- Four of these hold a small mirror and its holder, 0.2 kg together, in the middle of a telescope's open mouth.
- Starlight passes along the tube through a circle 203 mm across; all four together may block no more than 1 % of it.
- Datum: the tube's axis, with the hub's mid-plane across it.
- Inner end: a flat hub lug with two 2 mm rivets, 25 mm out and 3 mm either side of the mid-plane. The hub's disc has a radius of 18 mm.
- Outer end: a flattened stud with 2 mm rivets on the mid-plane, 92.5 and 98.5 mm out.
- A finger-tight nut on the stud pulls the vane taut; take 200 N.
- Dew and night air. No bright surfaces.
- 12,000 a year.

Seen from the front, only the thickness costs light. A strip of 0.46 mm steel blocks little: four strips of about 80 mm cover 148 mm², under 0.5 % of the aperture. Its 14 mm depth lies along the light, where it costs nothing, and stiffens the vane against nodding of the mirror.

The nut keeps it straight. The weakest section is across the two inner rivet holes, (14 - 2 × 2.1) × 0.46 = 4.5 mm², so 200 N gives 44 MPa, low for mild steel.

The strip is 81.5 mm long. Every hole is 2.1 mm, and the outermost ones are 4 mm from the nearest edges, about twice the rivet's diameter. The corners are rounded by 1 mm. It has no bends, so a single blanking die makes it. It is then painted dark, against dew and glare.

The model, in CadQuery:

```python
"""Vane."""

import cadquery as cq

VANE_SPAN = (21, 102.5)
VANE_W = 14
VANE_T = 0.46
STUD_RIVETS = (92.5, 98.5)
LUG_RIVETS = [(25, -3), (25, 3)]

vane = (
    cq.Workplane("XY")
    .center(sum(VANE_SPAN) / 2, 0)
    .rect(VANE_SPAN[1] - VANE_SPAN[0], VANE_W)
    .extrude(VANE_T)
    .edges("|Z")
    .fillet(1)
)
rivet_holes = (
    cq.Workplane("XY")
    .pushPoints(LUG_RIVETS + [(x, 0) for x in STUD_RIVETS])
    .circle(1.05)
    .extrude(VANE_T)
)

result = vane.cut(rivet_holes)
```
